- Swinging jaw of an air gripper; it carries a finger and is worked by a rod. Datum: pivot axis; z toward the tip, x outward.
- Pivot: fixed hardened pin, 4.97 mm, between cheeks 10 ± 0.02 mm apart. Any jaw must fit any housing.
- Drive: a cross slot in the rod's head, 5 mm wide, centred on z 0 with the jaw parallel. It moves from -0.45 to +4.05 mm along z and must turn the jaw from -2° to +18°. The slot's floor is at x -15; the head's rim is at x -10, with a 2 mm flange behind the slot.
- Finger: on a face at x 5, with M4 screws at z 14 and 24. Locating sleeves of 6.48 mm sit 2 mm deep round them.
- Worst load: 393 N at the slot, balanced by 213 N at the outer screw.
- Tip at most 38 mm from the pivot.
- 1,600 a year.

A travel of 4.05 mm for 18° asks for an arm of 13 mm, so the jaw is a bell crank with its nose at x -13. The nose is round, 4.9 mm, and turns and slides in the 5 mm slot with 0.1 mm of play; its flat tip stays 0.3 mm off the slot's floor when parallel.

Pivot and nose rub, while the finger threads should stay tough. 16MnCr5 allows both: milled from flat bar, then case hardened at pivot and nose only. Grinding to 9.95 mm makes jaws interchangeable between the cheeks.

A 7 mm hollow under the arm clears the head's rear flange when open. The arm is about 3.45 mm thick where it bends hardest: 393 N × 4.6 mm / 19.7 mm³ = 92 MPa.

The jaw is 10 mm deep, which leaves 8 mm of M4 thread below each 2 mm sleeve seat. It ends at z 30, 2.75 mm beyond the outer seat. A 5 mm cross hole lies midway between the threads.

The part in OpenSCAD (millimetres):

```openscad
// Jaw. A bell crank about its pivot: x outward, z toward the tip.

$fn = 96;
eps = 0.01;

SLOT_W = 10;  // between the housing's cheeks, within 0.02
PIVOT_D = 5;  // H7
JAW_W = 10;
JAW_T = SLOT_W - 0.05;  // ground within 0.005, so that any jaw fits any body
JAW_L = 30;
JAW_EDGE = 0.25;
THROAT_R = 5;  // from the inner face into the arm
ARM = 13;  // pivot to the centre of the nose
NOSE_D = 4.9;  // left as hardened, with 0.1 of play in the rod's slot
NOSE_TIP = 1.7;
WAIST_R = 7;  // clears the rear flange of the rod's head when open
FINGER_THREAD = 4;  // M4
FINGER_Z = 19;  // midway between the two threads
FINGER_PITCH = 10;
CROSS_HOLE_D = 5;
SEAT_D = 6.5;  // H7, as in the fingers
SEAT_DEPTH = 2;
SEAT_EDGE = 0.15;
FINGER_HOLES = [for (side = [-1, 1]) FINGER_Z + side * FINGER_PITCH / 2];

// The point at those distances from a and from b, to the left of the line from a to b.
function crossing(a, reach_a, b, reach_b) =
    let (
        span = norm(b - a),
        along = (span^2 + reach_a^2 - reach_b^2) / (2 * span),
        way = (b - a) / span
    )
    a + way * along + [-way.y, way.x] * sqrt(reach_a^2 - along^2);

// Centres of the jaw's arcs, as [x, z]
half = JAW_W / 2;
nose_r = NOSE_D / 2;
pivot = [0, 0];
nose = [-ARM, 0];
waist = crossing(pivot, half + WAIST_R, nose, nose_r + WAIST_R);
throat = [-half - THROAT_R, sqrt((nose_r + THROAT_R)^2 - (ARM - half - THROAT_R)^2)];

module at(point) {
    translate([point.x, 0, point.y]) children();
}

// Disc across the jaw, chamfered at both faces
module disc(r) {
    rotate([90, 0, 0]) hull() {
        cylinder(r = r, h = JAW_T - 2 * JAW_EDGE, center = true);
        cylinder(r = r - JAW_EDGE, h = JAW_T, center = true);
    }
}

// Upright bar, chamfered along its four edges
module bar(width, length) {
    linear_extrude(length) hull() {
        square([width, JAW_T - 2 * JAW_EDGE], center = true);
        square([width - 2 * JAW_EDGE, JAW_T], center = true);
    }
}

// Cutter across the jaw that chamfers both faces
module bore(r) {
    rotate([90, 0, 0]) {
        cylinder(r = r, h = JAW_T, center = true);
        for (side = [0, 1])
            mirror([0, 0, side])
                translate([0, 0, JAW_T / 2 - JAW_EDGE])
                    cylinder(r1 = r, r2 = r + JAW_EDGE + eps, h = JAW_EDGE + eps);
    }
}

// Arm between the pivot and the nose, hollowed by the waist and the throat
module arm() {
    difference() {
        rotate([90, 0, 0])
            linear_extrude(JAW_T, center = true)
                polygon([pivot, waist, nose, throat, [0, throat.y]]);
        at(waist) bore(WAIST_R);
        at(throat) bore(THROAT_R);
    }
}

module nose_end() {
    at(nose) intersection() {
        disc(nose_r);
        translate([0, 0, -NOSE_D]) bar(2 * NOSE_TIP, 2 * NOSE_D);
    }
}

// Thread and sleeve seat, going inward from the outer face
module finger_hole() {
    rotate([0, -90, 0]) {
        translate([0, 0, -eps])
            cylinder(d = FINGER_THREAD, h = JAW_W + 2 * eps);
        translate([0, 0, -eps])
            cylinder(d = SEAT_D, h = SEAT_DEPTH + eps);
        translate([0, 0, -eps])
            cylinder(r1 = SEAT_D / 2 + SEAT_EDGE + eps, r2 = SEAT_D / 2, h = SEAT_EDGE + eps);
    }
}

difference() {
    union() {
        bar(JAW_W, JAW_L);
        disc(half);
        arm();
        nose_end();
    }

    // Pivot bore and cross hole
    bore(PIVOT_D / 2);
    at([0, FINGER_Z]) bore(CROSS_HOLE_D / 2);

    // Finger threads with the seats of the sleeves
    for (z = FINGER_HOLES)
        at([JAW_W / 2, z]) finger_hole();
}
```
